A battery hatch on top of a drone's fuselage swings back through 117 degrees on one small friction hinge. The fuselage skin is only 1.8 mm of formed plastic, in two halves, so the hinge needs a proper seat.

Take y forward from the main wing joiner and z up from the ground. The hinge barrel lies across the aircraft at y = 50, and its fixed leaf bears at z = 315. That leaf is 24 mm wide and 1.5 mm thick and reaches 12 mm behind the barrel, with two 2.2 x 6.5 mm tapping screws at 7.5 mm either side of the middle, 7.5 mm behind the barrel.

The skin's crown is about 314.5 mm high here. It is cut away above z = 310 from y = 33 forward to the hatch; seen from the side, the cut's lower rear corner has a radius of 10 mm. A frame inside has its front face at y = 26.5. The hatch's edge is at y = 50.4. Hinge friction is 0.2 N m. 200 a year.

As the hatch opens, friction of 0.2 N m tips the leaf about its rear edge, 4.5 mm behind the screws, and so pulls at them with about 44 N in all. That is little for the screws but too much for a thin skin edge, so the load has to spread.

The upper part fills the cut in the crown with 0.15 mm to spare for adhesive and continues the fuselage's curve. In it stands a flat land 26 mm wide at z = 315 for the leaf. Below, a flange reaches under both half shells, about 36 mm to each side, and back to 0.1 mm from the frame. It ties the halves together where the cut has weakened them.

The block under the land is 8 mm deep. The 1.75 mm pilot holes go 6.5 mm in, so they stay blind. With two curved faces and a flat one, sintered PA12 is the direct way to make it. It is painted with the fuselage.

CAD program (CadQuery, mm):

```python
"""Hinge pad. Fills its notch in the crown, and is bonded under both half shells."""

import math
import cadquery as cq

GLUE = 0.15  # bond line
PLY = 3  # ribs, spars and bulkheads
SMALL_PILOT = 1.75
HULL = [(-866, 13, 191, 215), (-820, 19, 185, 223), (-750, 26, 180, 232), (-675, 33, 175, 240), (-620, 38, 172, 247), (-535, 46, 169, 260),
        (-425, 55, 167, 277), (-335, 64, 163, 290), (-250, 73, 157, 301), (-170, 80, 150, 310), (-90, 83, 145, 316), (0, 83, 144, 316),
        (50, 82, 144, 314), (150, 78, 146, 301), (225, 71, 151, 287), (265, 64, 157, 277), (300, 55, 165, 266), (330, 42, 176, 253),
        (350, 27, 190, 239), (361, 14, 202, 228), (365, 5, 210, 220)]
HULL_FULLNESS = 2.4
SHELL = 1.8
TAIL_JOINT = -548
NOSE_JOINT = 265
FRAME_YS = (-120, 25, 127)  # ring frames
HINGE_Y = 50
HINGE_PAD_Z = 315
HINGE_PITCH = 15
HINGE_NOTCH = ((33, 70), (310, 340))
NOTCH_RADIUS = 10
NOTCH_GAP = 0.5


def block(xs, ys, zs):
    return cq.Workplane(origin=(xs[0], ys[0], zs[0])).box(xs[1] - xs[0], ys[1] - ys[0], zs[1] - zs[0], centered=False)


def polar(radius, angle):
    return radius * math.cos(math.radians(angle)), radius * math.sin(math.radians(angle))


def row_at(rows, y):
    """The row at y, on curves that pass through the given rows and never overshoot them."""
    rates = [[(v - u) / (b[0] - a[0]) for u, v in zip(a, b)] for a, b in zip(rows, rows[1:])]
    slopes = [rates[0], *([2 * p * q / (p + q) if p * q > 0 else 0 for p, q in zip(a, b)] for a, b in zip(rates, rates[1:])), rates[-1]]
    k = min(max(sum(r[0] <= y for r in rows) - 1, 0), len(rows) - 2)
    h = rows[k + 1][0] - rows[k][0]
    t = (y - rows[k][0]) / h
    return tuple((1 + 2 * t) * (1 - t) ** 2 * a + t * (1 - t) ** 2 * h * p + t * t * (3 - 2 * t) * b + t * t * (t - 1) * h * q
                 for a, b, p, q in zip(rows[k], rows[k + 1], slopes[k], slopes[k + 1]))


def oval(rows, y, wall, fullness):
    """The section at y, one wall inside the skin. Fullness 2 is an ellipse."""
    here, ahead = row_at(rows, y), row_at(rows, y + 0.01)
    inset = [wall * math.hypot(1, (b - a) / 0.01) for a, b in zip(here, ahead)]
    half, bottom, top = here[1] - inset[1], here[2] + inset[2], here[3] - inset[3]
    points = []
    for k in range(20):
        u, v = polar(1, 18 * k - 81)
        reach = (abs(u) ** fullness + abs(v) ** fullness) ** (-1 / fullness)
        points.append(cq.Vector(half * u * reach, y, (top + bottom) / 2 + (top - bottom) / 2 * v * reach))
    return cq.Wire.assembleEdges([cq.Edge.makeSpline(points, periodic=True, parameters=list(range(21)))])


def hull(start, end, wall=0.0):
    """A loft from start to end."""
    count = 2 + round((end - start) / 32)
    sections = [oval(HULL, start + (end - start) * (k / (count - 1)), wall, HULL_FULLNESS) for k in range(count)]
    return cq.Workplane(obj=cq.Solid.makeLoft(sections))


def inside(wall):
    """The room inside the half shells, one wall under their outer face."""
    return hull(TAIL_JOINT - 1, NOSE_JOINT + 1, wall)


def notch_room(notch, grow=0.0):
    ys, zs = notch
    return (
        cq.Workplane("YZ", origin=(0, sum(ys) / 2, sum(zs) / 2))
        .rect(ys[1] - ys[0] + 2 * grow, zs[1] - zs[0] + 2 * grow)
        .extrude(100, both=True)
        .edges("|X")
        .fillet(NOTCH_RADIUS + grow)
    )


ys = (FRAME_YS[1] + PLY / 2 + 0.1, HINGE_Y - NOTCH_GAP)
pad = (
    hull(HINGE_Y - 20, ys[1])
    .intersect(notch_room(HINGE_NOTCH, -GLUE))
    .union(block((-13, 13), (HINGE_Y - 13, ys[1]), (HINGE_PAD_Z - 8, HINGE_PAD_Z)))
    .union(inside(SHELL + GLUE).intersect(block((-50, 50), ys, (HINGE_PAD_Z - 8, HINGE_PAD_Z))))
    .copyWorkplane(cq.Workplane("XY", origin=(0, HINGE_Y - HINGE_PITCH / 2, HINGE_PAD_Z)))
    .rarray(HINGE_PITCH, 1, 2, 1)
    .hole(SMALL_PILOT, 6.5)
)

result = pad
```
